Design the flexible part of a small air pump: two pumping chambers, their inlet valves and the seals round them, worked 3,000 times a minute. It lies in a 1.2 mm deep recess, 26.6 x 23.6 mm and notched round screws at (±11, ±9.5), under a flat valve plate; from the recess's floor, 11.8 mm holes go down at (±6.5, 0), and air enters through 1.6 mm holes at (0, ±7.6), each joined to one chamber by a groove in the plate, 1.8 mm wide: the +y hole to the +x chamber, straight from the hole's centre to (4.4, 3.8), and the other to its opposite. A rocker with its top 4.7 mm below the recess's floor, 1.5 mm thick and with 2.2 mm holes at x ±6.5, nods 12 degrees either way about its middle, and nothing else guides it against turning.

Everything that must flex or seal can be one silicone pressing, which saves small loose valves and gaskets.

The rocker moves each chamber by 6.5 × sin 12° = 1.35 mm either way. Each cup has a 0.5 mm wall that turns back in a fold of 0.9 mm inner radius, so it rolls with the piston instead of stretching. The 7 mm piston stands on a 4 mm stalk, and a stud buttons into the rocker: its 3.2 mm head is pulled through the 2.2 mm hole by a thin tail. With two studs, the rocker can't turn.

The sheet fills the 1.2 mm recess. In each 5.4 mm window hangs a 3.4 mm flap, 0.8 mm thick, on a 1.6 mm neck; it covers the inlet hole by 0.9 mm all round.

A bead 0.6 mm wide and 0.35 mm high runs round each chamber with its flap and groove. A narrow bead seals at far less screw force than the whole sheet would.

The model, in OpenSCAD:

```openscad
/* Diaphragm. z = 0 is the recess's floor. In each cup a fold rolls with the piston, whose stud is pulled into the rocker by its tail.
Each cup has an inlet flap, and a narrow bead round both seals on the valve plate. */

$fn = 96;
eps = 0.01;

STACK_W = 29;
STACK_D = 26;
STACK_R = 3.5;
BASE_H = 17.2;
HOLDER_T = 2.8;
SHEET_T = 1.2;
BEAD_AT = 0.65;
BEAD_W = 0.6;
BEAD_H = 0.35;
TAIL_D = 1.1;
TAIL_L = 3.5;
CUP_X = 6.5;
CUP_BORE = 10.6;
CUP_WALL = 0.5;
FOLD_Z = -2.4;
FOLD_R = 0.9;
PISTON_Z = -2;
STALK_D = 4;
STUD_D = 2.2;
ROCKER_Z = 15.3;
ROCKER_T = 1.5;
INLET_Y = 7.6;
FLAP_D = 3.4;
FLAP_T = 0.8;
FLAP_NECK = 1.6;
FLAP_WINDOW_D = 5.4;
DUCT_W = 1.8;
DUCT_MIDDLE = [2.2, 5.7];
DUCT_END = [4.4, 3.8];
PISTON_R = CUP_BORE / 2 - 2 * FOLD_R;
SHEET_Z = BASE_H + HOLDER_T;

function corners(x, y) = [[x, y], [-x, y], [-x, -y], [x, -y]];

function arc(centre, r, from, to, steps = 48) =
    [for (i = [0 : steps])
        let (a = from + (to - from) * i / steps)
        centre + r * [cos(a), sin(a)]];

CUPS = [[CUP_X, 0], [-CUP_X, 0]];
INLETS = [[0, INLET_Y], [0, -INLET_Y]];

// The stack's outline drawn in, and scalloped round the four screws.
module stack_room(inset, height) {
    scallop = 2 * (STACK_R + inset + 1);
    linear_extrude(height)
        difference() {
            square([STACK_W - 2 * inset, STACK_D - 2 * inset], center = true);
            for (p = corners(STACK_W / 2, STACK_D / 2))
                translate(p)
                    offset(r = inset + 1)
                        square(scallop - 2 * (inset + 1), center = true);
        }
}

// Each flap's window, a circle on its cup, and the groove between them.
module ducts(cup_d, grow = 0) {
    for (p = INLETS)
        translate(p) circle(r = FLAP_WINDOW_D / 2 + grow);
    for (p = CUPS)
        translate(p) circle(r = cup_d / 2 + grow);
    for (side = [1, -1])
        hull()
            for (p = [DUCT_END, 2 * DUCT_MIDDLE - DUCT_END])
                translate(side * p) circle(d = DUCT_W + 2 * grow);
}

bore = CUP_BORE / 2;
floor = ROCKER_Z - SHEET_Z;
stud = STUD_D / 2;
head = floor - ROCKER_T;
fold_x = bore - FOLD_R;
fold_outer = FOLD_R + CUP_WALL;
piston_floor = PISTON_Z - 0.9;
// where the fold's outside meets the underside of the piston
fold_meet = fold_x - sqrt(pow(fold_outer, 2) - pow(piston_floor - FOLD_Z, 2));

// The cup's wall runs up through the sheet and lines its hole.
module cup() {
    rotate_extrude()
        polygon(concat(
            [
                [0, PISTON_Z],
                [0, head - 1.8 - TAIL_L],
                [TAIL_D / 2, head - 1.8 - TAIL_L],
                [TAIL_D / 2, head - 1.8],
                [stud + 0.5, head - 0.6],
                [stud + 0.5, head],
                [stud, head],
                [stud, floor],
                [STALK_D / 2, floor],
                [STALK_D / 2, piston_floor]
            ],
            arc([fold_x, FOLD_Z], fold_outer,
                atan2(piston_floor - FOLD_Z, fold_meet - fold_x), 0),
            [[bore + CUP_WALL, SHEET_T], [bore, SHEET_T]],
            arc([fold_x, FOLD_Z], FOLD_R, 0, -180),
            [[PISTON_R, PISTON_Z]]
        ));
}

module sheet() {
    difference() {
        stack_room(1.4, SHEET_T);
        for (p = CUPS)
            translate([p.x, p.y, -eps])
                cylinder(r = bore + CUP_WALL / 2, h = SHEET_T + 2 * eps);
        for (p = INLETS)
            translate([p.x, p.y, -eps])
                cylinder(d = FLAP_WINDOW_D, h = SHEET_T + 2 * eps);
    }
}

module bead() {
    translate([0, 0, SHEET_T - eps])
        linear_extrude(BEAD_H + eps)
            difference() {
                ducts(CUP_BORE, BEAD_AT + BEAD_W);
                ducts(CUP_BORE, BEAD_AT);
            }
}

neck_l = FLAP_WINDOW_D / 2 + 0.5;
neck_y = INLET_Y - neck_l / 2;

module flaps() {
    linear_extrude(FLAP_T) {
        for (p = INLETS)
            translate(p) circle(d = FLAP_D);
        for (y = [neck_y, -neck_y])
            translate([0, y]) square([FLAP_NECK, neck_l], center = true);
    }
}

module diaphragm() {
    union() {
        sheet();
        bead();
        flaps();
        for (p = CUPS)
            translate(p) cup();
    }
}

diaphragm();
```
